Covers are needed for the two sides of a drone's camera gimbal, where a motor and a bearing sit in a yoke's cheeks. From the ball's centre, x outward along the tilt axis and z up, in mm: the cheek's outer face is at x 34, and the motor with its screws reaches x 48.5. The outside must continue the yoke's form, a sphere of radius 53.5 below the axis and an upright cylinder of the same radius above it, up to z 61. The yoke offers two lugs for 2.2 mm screws at x 38.5, y ±20, their tops at z 59.8, and a hook at z -28, whose lip stands from x 36.3 to 38. The air presses with about 3 N at 90 km/h. One design for both sides, 240 a year.

With so little load, the cover is simply a skin: 1.2 mm of PA12, sintered and painted. Its inside stands at a radius of 52.3, about 3 mm clear of the motor's screws.

Screws at the bottom would sit in the round of the ball, in the wind and hard to reach. So the lower end only hooks in. A bar 2 mm thick and 4 high crosses the inside and drops between the cheek and the hook's lip, with 0.3 mm to spare. Two screws from above, through 2.5 mm holes in the flat top, then hold the cover down on its lugs.

Once the gimbal is out of the aircraft and off its tray, one undoes the two screws, lifts the cover until the bar clears the lip, and draws it sideways.

The shape is the same to the front and to the rear of the axis, so a cover turned half round fits the opposite cheek.

The part in CadQuery (millimetres):

```python
"""Cheek cap."""

import math
import cadquery as cq

BALL_R = 53.5
CHEEK, BRIDGE = (31, 34), (57.5, 61)
CAP_SCREWS = (77, 40)
CAP_WALL = 1.2
CAP_HOOK_Z = -28
SIDES = (1, -1)  # left, right


def block(x, y, z):
    """A box between two values on each axis."""
    return cq.Workplane("XY").box(
        *(abs(b - a) for a, b in (x, y, z))
    ).translate((sum(x) / 2, sum(y) / 2, sum(z) / 2))


def yoke_form(inset=0):
    """A ball below the tilt axis, a drum above it."""
    r = BALL_R - inset
    m = r * math.sqrt(0.5)
    return (
        cq.Workplane("YZ")
        .moveTo(0, -r)
        .threePointArc((m, -m), (r, 0))
        .lineTo(r, BRIDGE[1] - inset)
        .lineTo(0, BRIDGE[1] - inset)
        .close()
        .revolve(360, (0, 0), (0, 1))
    )


room = yoke_form(CAP_WALL).cut(
    block((CHEEK[1] - 1, CHEEK[1] + 2), (-60, 60), (CAP_HOOK_Z + 0.4, CAP_HOOK_Z + 4.4))  # the bar behind the hook
)

screws = (
    cq.Workplane("XY", origin=(0, 0, BRIDGE[1] - 3))
    .pushPoints([(CAP_SCREWS[0] / 2, s * CAP_SCREWS[1] / 2) for s in SIDES])
    .circle(2.5 / 2)
    .extrude(3)
)

result = (
    yoke_form()
    .cut(room)
    .intersect(block((CHEEK[1], 60), (-60, 60), (-60, 70)))
    .cut(screws)
)
```
